- Fills the accessory slot in the front of a hospital stand's column, so that dirt can't collect there and the slot wipes clean.
- Slot: 10 wide, 8 deep, 761 long, open at the front. Its lower end stands on a flat foot; a cover begins 0.4 above its upper end.
- A sheet-metal holder is clamped flat on the column's face across the slot. Its two M5 screws pass through the slot into its floor, 509 and 525 above the lower end.
- The holder must bear on the column itself.
- No load. Disinfectant daily.
- 120 a year.

This is a filler with no load, so plain ABS strip, sawn to length and drilled, is enough. It stands up to wiping, and black needs no paint.

The strip is 9.5 ± 0.1 mm wide and 6 mm thick. Lying on the slot's floor, it stays 2 mm below the column's face, so the clamped holder seats on the column and not on plastic. It is 760.5 mm long, which leaves 0.5 mm to the slot's end for the saw's tolerance.

Two 6.6 mm holes let the holder's M5 screws through to their threads in the column. The strip can lie up to (10.2 - 9.4) / 2 = 0.4 mm off the slot's middle; these holes give a screw 0.8 mm each way, where the usual 5.5 mm would give only 0.25 mm. The strip is bonded in, so it needs no fixings or snap features of its own.

A strip as wide as the slot would have no play in it: the tolerances of extrusion and strip, and the column's paint, would jam many of them. At its widest, 9.6 mm, this one leaves 0.4 mm: 0.2 for a coat of up to 0.1 on each wall, and 0.2 for a slot extruded narrow. A gap-filling adhesive closes the joints at its sides, which are up to 10.2 - 9.4 = 0.8 mm wide if the strip lies against one wall.

Two more places would stay open to dirt: the 2 mm recess behind the holder, a tunnel 34 mm long that no cloth reaches, and the gap of 0.5 + 0.4 = 0.9 mm between the strip and the cover above it. Both ends of the tunnel are closed with neutral-cure silicone sealant once the holder is on, and the gap is filled with it. Whoever takes the holder off seals the tunnel again afterwards.

The part in CadQuery (millimetres):

```python
"""Slot strip, where it stands in the column: z is up from the floor, with the slot's lower end at z = 305; the column's face is x = -145, and +x runs into the slot."""

import cadquery as cq

FOOT_TOP = 305
COLUMN_FRONT = -145
COLUMN_SLOT = (10, 8)
STRIP_W = 9.5  # within 0.1: it leaves room for the slot's tolerance and paint, and adhesive fills the joints at its sides
SLOT_END = 1066
HOLDER_Z = 822
CLEAR = {2: 2.4, 3: 3.4, 4: 4.5, 5: 5.5, 6: 6.6, 8: 9, 10: 11, 12: 13.5}

CLAMP_SCREWS = [(0, HOLDER_Z + z) for z in (-8, 8)]  # (y, z)

strip = (
    cq.Workplane("XY", origin=(COLUMN_FRONT + 2, 0, FOOT_TOP))
    .box(COLUMN_SLOT[1] - 2, STRIP_W, SLOT_END - 0.5 - FOOT_TOP, centered=(False, True, False))  # silicone fills the gap above it
    .copyWorkplane(cq.Workplane("YZ", origin=(COLUMN_FRONT, 0, 0)))
    .pushPoints(CLAMP_SCREWS)
    .circle(CLEAR[6] / 2)  # a size up for the M5 screws, as the strip may lie off the slot's middle
    .cutBlind(COLUMN_SLOT[1])
)

result = strip
```
